- Turns the input of the gear that tilts a robot's wrist.
- Gear hub: flat face 20 mm across, with a pilot of 6 mm diameter and 2 mm height, and three M3 threads, 9 mm deep, on a 13 mm circle.
- Belt: HTD 3M, 6 mm wide, running from 1 to 7 mm off the hub's face; 28 teeth are fixed by the 1:1 ratio.
- The motor's pulley guides the belt on the gear's side. The other side is to be guided here.
- A fixed cover lies 11.5 mm from the hub's face.
- Load: 0.96 N m at the motor's peak, reversing; up to 7,000 rpm.
- 1,000 pieces a year.

The cover sets the length. A 1.5 mm flange and an 8 mm toothed face make 9.5 mm and leave 2 mm to the cover, so no screw head may stand out. The three M3 heads sit in counterbores 3.5 mm deep from the flanged face, with 6 mm of metal under them.

A 6 mm bore centres the pulley on the hub's pilot. Friction under the screws carries the torque: at only 1 kN each, 3 × 1,000 × 0.15 × 6.5 mm gives 2.9 N m, three times the peak. It needs no key.

The counterbores reach 9.5 mm from the axis and the tooth grooves come in to 11.7 mm, which leaves 2.2 mm of wall. The loads are light, so 6061 serves and keeps the inertia low. The body is turned, and holes and teeth are milled.

The model, in CadQuery:

```python
"""Gear pulley 5. z = 0 is its flanged face, on the cover's side; the gear's hub lies at z = 9.5."""

import math
import cadquery as cq

LEAD = 0.5  # lead-in chamfer of seats
CLEARANCE = 3.4
CAP_HEAD = 5.5
HUB_BOLTS = (13, 3, 3)  # bolt rings are (circle, count, thread)
HUB_PILOT = 6
PITCH, TEETH = 3, 28
UNDER_PITCH, DEPTH, ROOT, TIP, FLANK, FACE = 0.38, 1.28, 0.91, 0.27, 8, 8  # HTD grooves, ISO 13050: root and tip radius, and the flanks' flare in degrees
PULLEY_FLANGE = 1.5
PULLEY_RIM = 2.2


def polar(r, degrees):
    return r * math.cos(math.radians(degrees)), r * math.sin(math.radians(degrees))


def rotated(p, degrees):
    c, s = polar(1, degrees)
    return cq.Vector(p.x * c - p.y * s, p.x * s + p.y * c)


def tooth_line(r):
    """A pulley's outline, anticlockwise, as arcs (start, middle, end) and lines (start, end): root, flank, tip, land, tip, flank. A groove lies on x."""
    root, along, across = cq.Vector(r - DEPTH + ROOT, 0), cq.Vector(*polar(1, FLANK)), cq.Vector(*polar(1, FLANK + 90))
    foot = root + across * (ROOT + TIP)
    tip = foot + along * (math.sqrt((r - TIP) ** 2 - foot.dot(across) ** 2) - foot.dot(along))
    out = tip.normalized()
    rise = [root + across * ROOT, tip - across * TIP, tip + (out - across).normalized() * TIP, tip + out * TIP]
    before = [cq.Vector(p.x, -p.y) for p in rise]
    fall = [rotated(p, 360 / TEETH) for p in before[::-1]]
    tooth = [(before[0], root - cq.Vector(ROOT, 0), rise[0]), rise[:2], rise[1:], (rise[3], cq.Vector(*polar(r, 180 / TEETH)), fall[0]), fall[:3], fall[2:]]
    return [[rotated(p, 360 * k / TEETH) for p in edge] for k in range(TEETH) for edge in tooth]


def pulley(hole):
    """A toothed pulley with one flange, at z = 0; the two pulleys of a belt have theirs on opposite sides."""
    r, h = round(TEETH * PITCH / math.tau - UNDER_PITCH, 2), PULLEY_FLANGE + FACE
    line = tooth_line(r)
    toothed = cq.Workplane("XY", origin=(0, 0, PULLEY_FLANGE)).moveTo(line[0][0].x, line[0][0].y)
    for edge in line:
        if len(edge) == 3:
            toothed = toothed.threePointArc((edge[1].x, edge[1].y), (edge[2].x, edge[2].y))
        else:
            toothed = toothed.lineTo(edge[1].x, edge[1].y)
    toothed = toothed.close().extrude(FACE)
    return (
        cq.Workplane("XY")
        .circle(r + PULLEY_RIM)
        .extrude(PULLEY_FLANGE)
        .union(toothed)
        .faces("<Z")
        .workplane(origin=(0, 0, 0))
        .hole(hole)
        .edges("%CIRCLE")
        .edges(cq.selectors.BoxSelector((-hole, -hole, -1), (hole, hole, h + 1), boundingbox=True))
        .chamfer(LEAD)
    )


circle, count, m = HUB_BOLTS
hub_screw_seat = m + 0.5  # how deep the heads of a gear pulley's screws lie under its flanged face

result = (
    pulley(HUB_PILOT)
    .faces("<Z")
    .workplane(origin=(0, 0, 0))
    .polarArray(circle / 2, 0, 360, count)
    .cboreHole(CLEARANCE, CAP_HEAD + 0.5, hub_screw_seat)
)
```
